A motor carriage for flame cutting rolls along this track, which lies flat on the plate being cut. Datum: the carriage's centre line and the track's underside.

- Axles 35 mm up, 206 mm apart; 900 mm of travel at least.
- Torch side: two plain wheels, 54 mm diameter, treads from 44.5 to 51.5 mm out.
- Far side: two wheels of 62 mm outside diameter, centred 50.5 mm out. Each has a 60° groove with a 2 mm floor at 48 mm diameter. These alone guide the carriage, without side play.
- Both wheels of an axle turn together and must roll the same distance.
- Screw heads under the carriage come down to 10.3 mm, as far as 46 mm out on either side, and again 104 to 112 mm out on the far side.
- Carriage 10 kg; up to 50 N on a wheel.
- Lengths join in line on two 5 × 30 mm grooved pins. The track hangs on a wall when stored.
- Heat, spatter and dust; 400 a year.

The section is constant and over a metre long, so I extrude it in 6063-T6, only saw and drill it afterwards, and anodise it.

A 3 mm web, 107 mm wide, passes 1 mm under the grooved wheels. The plain wheels run on an 11 mm track whose top is 8 mm up. The guide rib has 60° flanks from 6.5 to 9.5 mm up. Their middle meets the groove at 54 mm diameter, so both sides roll alike. The rib's top stays 0.5 mm short of the groove's floor, so only the flanks bear.

Two more ribs, 9 mm wide and 8 mm high, give the joining pins metal that the web lacks, and clear the screw heads by 2.3 mm. Their holes are 5.0 mm at one end, where the pins are pressed, and 5.1 mm at the other, where they slide.

The length is 1,300 mm: 900 mm of travel, the 206 mm wheelbase, and a margin at the ends. An 8 mm hole near each end hangs it up.

CAD program (CadQuery, mm):

```python
"""Rail."""

from math import radians, tan
import cadquery as cq

LEAD = 0.5  # lead-in chamfers
RAIL_L = 1300
RAIL_Y = (-52, 55)
RAIL_WEB = 3
RIB_TOP, TRACK_W, RIB_W, RIBS = 8, 11, 9, (-17, 37)  # the flat track on the torch side, and two ribs
VEE_FLANK, VEE_CREST = 3, 1  # heights of the guide rib's bearing flanks and of its lead-in
RAIL_PIN, RAIL_PIN_L, RAIL_EYE, RAIL_EYE_IN = 5, 30, 8, 20  # pins that join the next length, and hanging eyes
WHEEL_D = 54
VEE_L = 12
VEE_ROOT = 48
VEE_FLOOR = 2
VEE_ANGLE = 60
BUSH_T = 3
BUSH_Y = 41
SHIM_T, AXLE_PLAY = 0.5, 0.1  # the shims behind the wheels are picked to leave this end play
WHEEL_Y = BUSH_Y + BUSH_T + SHIM_T + AXLE_PLAY / 2
VEE_Y = WHEEL_Y + VEE_L / 2


def vee_half(d):
    """Half the width of the guide wheel's groove at that diameter."""
    return VEE_FLOOR / 2 + (d - VEE_ROOT) / 2 * tan(radians(VEE_ANGLE / 2))


def pin_bore(x, y, way, d, depth, lead=0.3):
    """A blind bore with a drill point, running along X from an end of the rail; way is 1 or -1."""
    return (
        cq.Workplane("XY", origin=(x, y, RIB_TOP / 2))
        .polyline([(0, 0), (0, d / 2 + lead), (way * lead, d / 2), (way * depth, d / 2), (way * (depth + 0.3 * d), 0)])
        .close()
        .revolve(360, (0, 0, 0), (1, 0, 0))
    )


def rib_corners(y, side):
    """A rib's corners from right to left; side lists (half width, z) from its foot up."""
    return [(y + s * half, z) for s in (1, -1) for half, z in side[::s]]


VEE_FOOT, VEE_TOP = (vee_half(WHEEL_D + s * VEE_FLANK) for s in (1, -1))
VEE_SIDE = [(VEE_FOOT, RAIL_WEB), (VEE_FOOT, RIB_TOP - VEE_FLANK / 2), (VEE_TOP, RIB_TOP + VEE_FLANK / 2), (VEE_TOP - VEE_CREST, RIB_TOP + VEE_FLANK / 2 + VEE_CREST)]
RIB_SIDE = [(RIB_W / 2 + 1, RAIL_WEB), (RIB_W / 2, RAIL_WEB + 1), (RIB_W / 2, RIB_TOP - 1), (RIB_W / 2 - 1, RIB_TOP)]
TRACK = [(TRACK_W + 1, RAIL_WEB), (TRACK_W, RAIL_WEB + 1), (TRACK_W, RIB_TOP - LEAD), (TRACK_W - LEAD, RIB_TOP), (LEAD, RIB_TOP), (0, RIB_TOP - LEAD), (0, LEAD), (LEAD, 0)]
RAIL_SECTION = [(RAIL_Y[1] - LEAD, 0), (RAIL_Y[1], LEAD), (RAIL_Y[1], RAIL_WEB - LEAD), *rib_corners(VEE_Y, VEE_SIDE),
                *(corner for y in RIBS[::-1] for corner in rib_corners(y, RIB_SIDE)), *((RAIL_Y[0] + y, z) for y, z in TRACK)]

rail = cq.Workplane("YZ").polyline(RAIL_SECTION).close().extrude(RAIL_L)

eyes = (
    cq.Workplane("XY")
    .pushPoints([(RAIL_EYE_IN, 0), (RAIL_L - RAIL_EYE_IN, 0)])
    .circle(RAIL_EYE / 2)
    .extrude(RAIL_WEB)
)
rail = rail.cut(eyes)

for y in RIBS:
    rail = rail.cut(pin_bore(0, y, 1, RAIL_PIN + 0.1, RAIL_PIN_L / 2 + 2))
    rail = rail.cut(pin_bore(RAIL_L, y, -1, RAIL_PIN, RAIL_PIN_L / 2))

result = rail
```
